Up to 10 mL of watery sample is drawn into this clear, single-use tube on a hand pipette, and must stay 15 mm short of the pipette's nose. The nose is a plain cone, 15.52 mm across at its end and 0.076 mm wider for each mm behind it. Measured from that end, a flat ejector face, 18.2 to 19.3 mm across, rests 25.3 mm back and moves 4 mm forward. Before use the tube hangs in an 18.0 mm hole, in a deck whose top is 131 mm above the rack's floor.

There the nose is pushed in with 40 N, at worst 67 N; the ejector later pushes with up to 48 N. The point takes 2 N sideways. It must seal and hold by itself, drain fully, reach the floor of a tube 115 mm deep, and survive gamma or 121 C steam. We need 5 million a year.

Polypropylene takes the steam, sheds water and is cheap. Plain grades turn brittle after gamma, and the stretched collar could then crack, so it must be a clear medical grade stabilised against radiation. Injection moulding puts the bore on a steel core, which the seal needs.

A single straight cone would hold only 9.8 mL below the nose, so a steep cone meets a nearly straight barrel at a knee 58 mm up. That gives about 14 mL and leaves about 26 mm of air. The 2 mm orifice has a bevelled end, 3.4 mm across, so drops find little to cling to.

The nose bears on two rings 20.5 mm apart, a 17.2 mm throat and a 15.7 mm bead, so the tip can't rock. The bead is only 0.15 mm high, to strip off the core. A ledge 24.8 mm down stops a hard push and leaves 0.5 mm to the ejector.

The collar wall is about 0.7 mm, so it stretches easily. Its 24 ribs end 129.5 mm above the point and rest on the deck; a solid shoulder would double the hoop stiffness there.

CAD program (CadQuery, mm):

```python
"""Tip, point down, with z = 0 at its point; 40 N brings the nose's end to z = 125.5, a hard push to the ledge, at z = 125.2."""

import cadquery as cq

LENGTH = 150
RIM_D, BAND_D, BAND_H = 19.3, 19, 3.8
COLLAR_FOOT_D, COLLAR_H = 17.5, 22
COLLAR_TOP_D = 18.5  # between the ribs, under the band
RIBS, RIB_D, RIB_W, RIB_LENGTH = 24, 19.3, 1.1, 16.7
RIB_CREST_R, RIB_END_R, RIB_ROOT_R, RIB_DRAFT = 0.5, 0.1, 0.2, 0.5
RIB_CHAMFER_H = 0.3
BARREL_D, KNEE_D, KNEE_Z, KNEE_R = 17.4, 15, 58, 30
RING_D, RING_Z, RING_STEP, STEP_H = 16.6, 107.5, 0.1, 0.2
FINE_RING_D, FINE_RING_Z, FINE_RING_STEP = 17.25, 125.2, 0.05
CONE_END_D, END_D, BEVEL_H, BEVEL_R = 5.3, 3.4, 1.2, 1.5
WALL, END_WALL = 0.8, 0.6  # at the knee, and at the end of the cone
ORIFICE_D, LAND, FUNNEL_H = 2, 0.5, 1.2
LEAD_IN_W, LEAD_IN_H, LEAD_IN_R = 0.5, 1, 1
SEAL_D = 17.2
SOCKET_TOP_D, SOCKET_FOOT_D = 17.15, 15.8  # at the band's foot and at the ledge, both clear of the nose
BEAD_DEPTH = 21.7  # the bead steadies the nose's end, and backs up the seal
BEAD_H, BEAD_R = 0.15, 1  # low enough to strip off the core
SOCKET_DEPTH = 24.8  # a firmly pushed nose lands on the ledge, which limits the grip
LEDGE_D, LEDGE_R = 15, 0.15
BAND_Z = LENGTH - BAND_H
COLLAR_Z = LENGTH - COLLAR_H
LEDGE_Z = LENGTH - SOCKET_DEPTH
SOCKET_TAPER = (SOCKET_TOP_D - SOCKET_FOOT_D) / (SOCKET_DEPTH - BAND_H)
BEAD_D = SOCKET_FOOT_D + SOCKET_TAPER * (SOCKET_DEPTH - BEAD_DEPTH) - 2 * BEAD_H


def round_corner(profile, r, z, radius):
    return profile.vertices(cq.NearestToPointSelector((r, z, 0))).fillet(radius).reset()


def make_rib():
    section = cq.Sketch().rect(2 * RIB_W, RIB_W).vertices().fillet(RIB_CREST_R).reset()
    return (
        cq.Workplane("XY", origin=(RIB_D / 2 - RIB_W, 0, BAND_Z))
        .placeSketch(section)
        .extrude(-RIB_LENGTH, taper=RIB_DRAFT)
        .faces("<Z").edges().fillet(RIB_END_R)  # the flat ends bear on the rack, round a hole of 18
    )


def make_bore():
    """The room inside the tip, from the orifice to the mouth."""
    funnel, knee = (CONE_END_D / 2 - END_WALL, LAND + FUNNEL_H), (KNEE_D / 2 - WALL, KNEE_Z)
    foot, throat = (SOCKET_FOOT_D / 2, LEDGE_Z), (SEAL_D / 2, LENGTH - LEAD_IN_H)
    profile = cq.Sketch().polygon([
        (0, 0), (ORIFICE_D / 2, 0), (ORIFICE_D / 2, LAND), funnel, knee,
        (LEDGE_D / 2, LEDGE_Z), foot, (SOCKET_TOP_D / 2, BAND_Z), throat,
        (SEAL_D / 2 + LEAD_IN_W, LENGTH), (0, LENGTH), (0, 0)])
    profile = round_corner(profile, *funnel, BEVEL_R - END_WALL)
    profile = round_corner(profile, *knee, KNEE_R - WALL)
    profile = round_corner(profile, *foot, LEDGE_R)
    profile = round_corner(profile, *throat, LEAD_IN_R)
    profile = (
        profile.push([(BEAD_D / 2 + BEAD_R, LENGTH - BEAD_DEPTH)])
        .circle(BEAD_R, mode="s")
        .reset()
    )
    return cq.Workplane("XZ").placeSketch(profile).revolve(360, (0, 0, 0), (0, 1, 0))


rib, bore = make_rib(), make_bore()
bevel, knee = (CONE_END_D / 2, BEVEL_H), (KNEE_D / 2, KNEE_Z)

# Cone, barrel and collar wall
profile = cq.Sketch().polygon([
    (0, 0), (END_D / 2, 0), bevel, knee,
    (RING_D / 2, RING_Z - STEP_H), (RING_D / 2 + RING_STEP, RING_Z),
    (FINE_RING_D / 2, FINE_RING_Z - STEP_H), (FINE_RING_D / 2 + FINE_RING_STEP, FINE_RING_Z),
    (BARREL_D / 2, COLLAR_Z - STEP_H), (COLLAR_FOOT_D / 2, COLLAR_Z),
    (COLLAR_TOP_D / 2, BAND_Z), (0, BAND_Z), (0, 0)])
profile = round_corner(profile, *bevel, BEVEL_R)
profile = round_corner(profile, *knee, KNEE_R)
tip = cq.Workplane("XZ").placeSketch(profile).revolve(360, (0, 0, 0), (0, 1, 0))

# Ribs, blended into the wall
ribs = (
    cq.Workplane("XY")
    .polarArray(0, 0, 360, RIBS)
    .eachpoint(lambda loc: rib.val().moved(loc))
)
tip = tip.union(ribs)
wall = (
    tip.faces("%CONE")
    .filter(lambda f: COLLAR_Z < f.Center().z < BAND_Z)
    .sort(lambda f: f.Area())[-1]
)
tip = (
    wall.edges()
    .filter(lambda e: BAND_Z - RIB_LENGTH - STEP_H < e.Center().z < BAND_Z - STEP_H)
    .fillet(RIB_ROOT_R)
)

# Chamfer on the rib tops, running down from the band's foot
rib_chamfer = (
    cq.Workplane("XZ")
    .polyline([(BAND_D / 2, BAND_Z), (RIB_D / 2, BAND_Z - RIB_CHAMFER_H), (RIB_D, BAND_Z)])
    .close()
    .revolve(360, (0, 0, 0), (0, 1, 0))
)
tip = tip.cut(rib_chamfer)

# Rim band
band = cq.Solid.makeCone(BAND_D / 2, RIM_D / 2, BAND_H, pnt=cq.Vector(0, 0, BAND_Z))
tip = tip.union(cq.Workplane(obj=band))

result = tip.cut(bore)
```
